A machine column is hoisted by two eye bolts in opposite corners of its open top. This part seats one eye and passes its load into the column.

- The column is a 400 mm square box of weldable mild steel with 8 mm walls and a 12 mm inside bend radius.
- Datum: the point where the two inner wall faces would meet, level with the column's top.
- The eye is a DIN 580 M20 with a 40 mm collar and a 30 mm shank. It stands upright, 45 mm from each wall face, with its collar seated at datum height.
- A 15 mm cap with a 64 mm hole round the eye lies on the column. It must carry nothing.
- Free room: 150 mm along each wall and 85 mm down.
- The column weighs 1 t. Design for one eye at its full 1,200 kg rating, 11.8 kN.
- 40 a year.

The cap may carry nothing, so the load has to go straight into the two walls. A triangular plate with 130 mm legs, welded to both, does that with little steel. It is laser cut from S235, which welds to the column.

The plate is 25 mm thick, which gives the M20 thread 1.25 diameters. Across the eye it spans 127 mm between the walls, with 72 mm of width left beside the hole. That gives 11,800 x 127 / 4 / 7,500 = 50 N/mm².

The inner corner is cut off by 12 mm to clear the column's bend. Each leg keeps 118 mm for welding. Two fillets with a 4.2 mm throat see 11,800 / (2 x 118 x 4.2) = 12 N/mm². The tips are left 12 mm wide, so the weld does not end on a feather edge. The thread is tapped after welding, so that heat and spatter cannot spoil it.

CAD program (FreeCAD, mm):

```python
"""Hoist plate. Welded to both walls in a corner of the column, flush with its top. Its eye bolt goes in through the cap. z = 0 is at half the plate's thickness, 12.5 mm below the column's top"""

import FreeCAD as App
import Part
from FreeCAD import Vector

HOIST_PLATE_W, HOIST_PLATE_H, HOIST_PLATE_T = 130, 130, 25
HOIST_EYE = 20
HOIST_INSET = 45


def gusset(w, h, t, snipe=12):
    points = [(snipe, 0), (w, 0), (w, snipe), (snipe, h), (0, h), (0, snipe)]
    outline = Part.makePolygon([Vector(x, y, -t / 2) for x, y in points + points[:1]])
    return Part.Face(outline).extrude(Vector(0, 0, t))


eye = Part.makeCylinder(HOIST_EYE / 2, HOIST_PLATE_T, Vector(HOIST_INSET, HOIST_INSET, -HOIST_PLATE_T / 2))

result = gusset(HOIST_PLATE_W, HOIST_PLATE_H, HOIST_PLATE_T).cut(eye)
Part.show(result)
```
